Surgeons steer a microscope by two handgrips. Inside each grip a core has to carry the hand's force into a round aluminium arm. Datum: the arm's axis; z runs up the grip, square to it.

- Arm: Ø20; its end will be slotted to suit the core.
- Grip: a plastic sleeve from z = 4 to 113, about 42 × 32 mm outside at z = 24, hollowed to suit. It must come off for service.
- A lead enters the sleeve at z = 57 and above, and a joystick with its wiring fills the top: the core stays below that.
- Load: 100 N at the grip's top, in any direction.
- No play may be felt.
- 200 a year.

A flat bar is the simplest core: it can't turn in a slot or in the sleeve. I saw it from aluminium 6061 flat bar, 25 × 10 mm, and only tap it.

At the arm's edge, z = 10, the top load bends it with 100 N × 103 mm = 10.3 N m. Across the thin side, 25 × 10²/6 = 417 mm³, that is 25 MPa. At z = 44, where two holes weaken it, the stress is about the same.

It reaches from z = −7 to z = 52, which makes it 59 mm long and leaves 5 mm below the lead. Its lower end stays inside the arm: at the bar's faces, 5 mm off the middle, the round arm reaches only to z = −8.7, and at its end, which has a 1 mm chamfer, to −7.5. On a bar that ends at z = −9, two sawn edges would stand out by 0.3 mm, and their corners at the arm's end by 1.5 mm, where a glove can tear on them. Two M4 threads go through at z = 0, 13 mm apart. Screws enter them from both sides of the arm and draw the slot shut on the bar, so there is no play. Two more at z = 44, 16 mm apart, hold the sleeve.

The model, in FreeCAD:

```python
"""Grip tang. In the grip's frame."""

import FreeCAD as App
import Part
from FreeCAD import Vector

Y = Vector(0, 1, 0)
GRIP_ARM = (20, 59)
TANG, TANG_SCREWS, GRIP_SCREWS = (25, 10, 52), (-6.5, 6.5), [(8, 44), (-8, 44)]  # each grip is a sleeve on a flat bar, which is screwed into a slot of its arm

w, t, length = TANG
z0 = -GRIP_ARM[0] / 2 + 3  # its lower corners stay inside the arm's chamfered end
tang = Part.makeBox(w, t, length - z0, Vector(-w / 2, -t / 2, z0))
for x, z in [*GRIP_SCREWS, *((x, 0) for x in TANG_SCREWS)]:
    tang = tang.cut(Part.makeCylinder(4 / 2, t, Vector(x, -t / 2, z), Y))

result = tang
Part.show(result)
```
